Design the screw closure that lets a cell culture flask breathe while fully tight, through at least 20 mm² of openings, yet keeps liquid and bacteria out. From the rim of the flask's rigid neck, which is 32 mm across outside, a single-start 34 x 3 mm right-hand thread runs from 1.7 to 9.3 mm back, and the mouth narrows as a cone of 4 degrees a side from 29.6 mm to 28.8 mm at 5.5 mm deep; the flask's body starts 21.7 mm behind the rim. A bought filter disc, 24 mm across and 0.2 mm thick, has to be sealed in on a flat land at least 1.5 mm wide, and pressure from inside can push it outward. In a stack the closures' axes are 44 mm apart and they must not touch. Gloved hands apply up to 1.1 N m; 2,000,000 are made a year.

Polypropylene is chosen because the seal has to bend. A lip about 0.7 mm thick enters the neck's cone 0.3 mm tight on the diameter, so no liner is needed. A flat seat stops the neck's rim, and the thread runs 1 mm further than the neck's so that the rim lands first.

The cap is 38 mm across, which leaves 6 mm between neighbours in a stack, and 20 mm long, so its skirt stays clear of the body. Seventy-two ribs give gloves a grip.

Ten 1.8 mm holes give 25 mm². They open into a chamber 20 mm across and 0.5 mm deep. Around it a 24.3 mm pocket centres the filter disc on a land 2.15 mm wide, where it is heat-sealed. A ring 0.3 mm high catches the disc when pressure pushes it outward.

It is injection moulded on an unscrewing core, so the ring and the pocket are round; pins in the cavity form the holes.

The part in CadQuery (millimetres):

```python
"""Vent cap."""

from math import radians, tan
import cadquery as cq

DRAFT, RIB_DRAFT = 1.5, 5
NECK_D = 32
BORE_D = 28.8
NECK_LENGTH = 18
SEAT_DEPTH = 5.5
SEAT_ANGLE = 4
THREAD_D = 34
THREAD_FROM = 8.7
THREAD_TO = 16.3
CAP_D, CAP_H, CAP_EDGE_R, CAP_DRAFT = 38, 20, 1.2, 0.6
SKIRT_D, BAND_H = 37.2, 2
GRIP_COUNT, GRIP_R, GRIP_TOP = 72, 0.6, 18.3
RECESS_D, RECESS_FLOOR_D, RECESS_DEPTH = 28.5, 25.5, 1.2
DIMPLE_D, DIMPLE_DEPTH, PIP_D = 4, 0.3, 1.5
VENT_COUNT, VENT_D, VENT_CIRCLE = 10, 1.8, 16.5
INDEX_W, INDEX_H, DOT_D, DOT_AT, CAP_GATE_D = 2, 3.5, 1.8, 16.2, 0.8
THREAD_SPARE = 1  # the cap's thread runs on past the neck's, so that the rim seats first
CAP_WALL, CAP_PLAY, CAP_LEAD = 1.5, 0.3, 0.5
PLUG_TIGHT, PLUG_LENGTH, PLUG_LEAD, PLUG_BORE = 0.3, 5, 0.6, 27.8  # a thin lip, drawn unbent and tight on the diameter
CHAMBER_D, CHAMBER_DEPTH = 20, 0.5
MEMBRANE_D = 24
POCKET_PLAY, POCKET_DEPTH, POCKET_WALL = 0.3, 0.6, 0.7  # centres the membrane
SUPPORT_D, SUPPORT_W, SUPPORT_H = 10, 0.8, 0.3  # ring behind the membrane; gas passes over it
RECESS_Z = CAP_H - RECESS_DEPTH
CEILING_Z = RECESS_Z - CAP_WALL
MEMBRANE_Z = CEILING_Z - CHAMBER_DEPTH
SEAT_SLOPE = tan(radians(SEAT_ANGLE))
MOUTH_R = BORE_D / 2 + SEAT_DEPTH * SEAT_SLOPE


def dimple(d, pip_d):
    """A shallow hollow under z = 0, round a pip that ends flush."""
    return (
        cq.Workplane("XZ")
        .polyline([(pip_d / 2, -DIMPLE_DEPTH), (d / 2 - DIMPLE_DEPTH / 2, -DIMPLE_DEPTH), (d / 2, 0), (pip_d / 2, 0)])
        .close()
        .revolve(360, (0, 0, 0), (0, 1, 0))
    )


def make_plug_cap():
    """Stands on its open end, at z = 0; the neck's rim then lies at z = NECK_LENGTH, and its thread runs from THREAD_FROM up to THREAD_TO."""
    lean = tan(radians(CAP_DRAFT))
    bore, spigot = THREAD_D / 2, NECK_D / 2 + CAP_PLAY
    seal_z = NECK_LENGTH - PLUG_LENGTH + PLUG_LEAD
    seal = MOUTH_R - (NECK_LENGTH - seal_z) * SEAT_SLOPE + PLUG_TIGHT / 2
    pocket, pocket_z = (MEMBRANE_D + POCKET_PLAY) / 2, MEMBRANE_Z - POCKET_DEPTH
    grip = (
        cq.Workplane(obj=cq.Solid.makeCone(GRIP_R, GRIP_R - 0.05, GRIP_TOP - BAND_H / 2))
        .faces(">Z").edges().fillet(GRIP_R / 2)
        .rotate((0, 0, 0), (0, 0, 1), 180)
        .rotate((0, 0, 0), (0, 1, 0), -CAP_DRAFT)
        .translate((SKIRT_D / 2 - GRIP_R / 2.5, 0, BAND_H / 2))
        .val()
    )
    points = [
        (bore + CAP_PLAY + CAP_LEAD, 0), (CAP_D / 2, 0), (CAP_D / 2 - BAND_H * lean, BAND_H), (SKIRT_D / 2, BAND_H),
        (SKIRT_D / 2 - (CAP_H - BAND_H) * lean, CAP_H), (RECESS_D / 2, CAP_H),
        (RECESS_FLOOR_D / 2, RECESS_Z), (0, RECESS_Z), (0, CEILING_Z),
        # Gas chamber, and the membrane's pocket with its sealing land
        (CHAMBER_D / 2 - 0.1, CEILING_Z), (CHAMBER_D / 2, MEMBRANE_Z), (pocket, MEMBRANE_Z), (pocket + 0.1, pocket_z),
        (pocket + POCKET_WALL - 0.1, pocket_z), (pocket + POCKET_WALL, CEILING_Z), (PLUG_BORE / 2, CEILING_Z),
        # Bevelled sealing lip, free to bend from its root, and the seat that stops the neck's rim
        (PLUG_BORE / 2 + 0.05, seal_z - PLUG_LEAD), (seal - PLUG_LEAD / 3, seal_z - PLUG_LEAD), (seal, seal_z),
        (seal + 0.05, NECK_LENGTH), (spigot, NECK_LENGTH),
        # Thread, and the plain skirt that clears the neck's root
        (bore, THREAD_TO + THREAD_SPARE), (bore, THREAD_FROM), (bore + CAP_PLAY, THREAD_FROM - CAP_PLAY),
        (bore + 1.5 * CAP_PLAY, CAP_LEAD),
    ]
    section = (
        cq.Sketch()
        .polygon(points + points[:1])
        .vertices(cq.selectors.BoxSelector((1, RECESS_Z - 0.1, -1), (CAP_D, CAP_H + 1, 1)))
        .fillet(CAP_EDGE_R)
    )
    cap = cq.Workplane("XZ").placeSketch(section).revolve(360, (0, 0, 0), (0, 1, 0))
    grips = cq.Workplane("XY").polarArray(0, 0, 360, GRIP_COUNT).eachpoint(lambda loc: grip.moved(loc))
    cap = cap.union(grips)
    # Index marks: a block on the band, and a dot in the rim; the gate lies in the dot, where it is cut flush
    index = cq.Workplane("XY").center(CAP_D / 2 - 0.3, 0).rect(INDEX_W / 2, INDEX_W).extrude(INDEX_H, taper=CAP_DRAFT)
    cap = cap.union(index).cut(dimple(DOT_D, CAP_GATE_D).translate((DOT_AT, 0, CAP_H)))
    # Centre dimple
    return cap.cut(dimple(DIMPLE_D, PIP_D).translate((0, 0, RECESS_Z)))


def make_vent_cap():
    vents = (
        cq.Workplane("XY", origin=(0, 0, CEILING_Z))
        .polarArray(VENT_CIRCLE / 2, 180 / VENT_COUNT, 360, VENT_COUNT)
        .circle(VENT_D / 2)
        .extrude(CAP_WALL, taper=-DRAFT)
    )
    # The ring carries the membrane against pressure from inside; being round, it lets the core unscrew
    inner, outer = (SUPPORT_D - SUPPORT_W) / 2, (SUPPORT_D + SUPPORT_W) / 2
    lean = SUPPORT_H * tan(radians(RIB_DRAFT))
    support = (
        cq.Workplane("XZ", origin=(0, 0, CEILING_Z))
        .polyline([(inner, 0), (inner + lean, -SUPPORT_H), (outer - lean, -SUPPORT_H), (outer, 0)])
        .close()
        .revolve(360, (0, 0, 0), (0, 1, 0))
    )
    return make_plug_cap().cut(vents).union(support)


result = make_vent_cap()
```
